On a robot's wheel lift, the nut of a 16 × 5 mm ball screw has to push a carrier plate through two arms. Design the piece between nut and arms. The nut's body is 28 mm in diameter and 32 mm long below its flange; the flange is 48 × 40 mm with six 5.5 mm holes on a 38 mm circle, four of them at 45° to its sides. Each arm is 12 mm thick and ends in a bush with a 10 mm bore and a 1 mm flange, on a common axis 16 mm below the flange's seat, with 61 mm between the bushes' inner flanges. The joint must rock a little, so that the screw is never bent. Peak force is 2.2 kN, upward from the arms, and the nearest wall is 44 mm from the screw's axis. 4,000 a year.

Rocking calls for pins on one line through the screw's axis. The rest is a block round the nut, sawn from 6061-T6 bar at 60 × 40 × 32 mm. It is as long as the nut's body and as deep as its flange.

The nut's seat is bored to 28.04 mm, which leaves 6 mm of wall front and back. The arms push the block up against the flange, so the four M5 threads carry only the reverse load.

Two 9.98 mm cross holes, reamed in line, take pressed 10 mm pins. From the nut's bore to the outer face there are 16 mm of metal, enough to grip a pin over 12.5 mm without touching the nut. Each pin takes 1.1 kN, 13.75 mm outside the middle of its grip, so the pressure at the hole's edge reaches 1,100 / 125 + 15,125 / 260 = 67 MPa, which 6061-T6 stands easily. The 60 mm width leaves 0.5 mm of float at each bush.

The part in FreeCAD (millimetres):

```python
"""Nut block. The screw's axis is z; the origin lies in the bottom face, and the nut's flange sits on the top face, at z = 32."""

import math
import FreeCAD as App
import Part
from FreeCAD import Vector

NUT_BLOCK = (60, 40, 32)
TRUNNION = (10, 26)
NUT_D = 28
NUT_PCD = 38


def circle_of(radius, count, start=45):
    return [(radius * math.cos(math.radians(start + k * 360 / count)), radius * math.sin(math.radians(start + k * 360 / count))) for k in range(count)]


def spin(profile):
    points = [Vector(r, 0, z) for r, z in profile]
    face = Part.Face(Part.makePolygon(points + points[:1]))
    return face.revolve(Vector(0, 0, 0), Vector(0, 0, 1), 360)


TRUNNION_SEAT = TRUNNION[0] - 0.02

width, depth, height = NUT_BLOCK
part = Part.makeBox(width, depth, height, Vector(-width / 2, -depth / 2, 0))
seat = NUT_D / 2 + 0.02
part = part.cut(spin([(0, 0), (seat, 0), (seat, height - 0.5), (seat + 0.5, height), (0, height)]))
for x, y in circle_of(NUT_PCD / 2, 4):
    part = part.cut(Part.makeCylinder(5 / 2, 14, Vector(x, y, height - 14)))
part = part.cut(Part.makeCylinder(TRUNNION_SEAT / 2, width, Vector(-width / 2, 0, height / 2), Vector(1, 0, 0)))

result = part
Part.show(result)
```
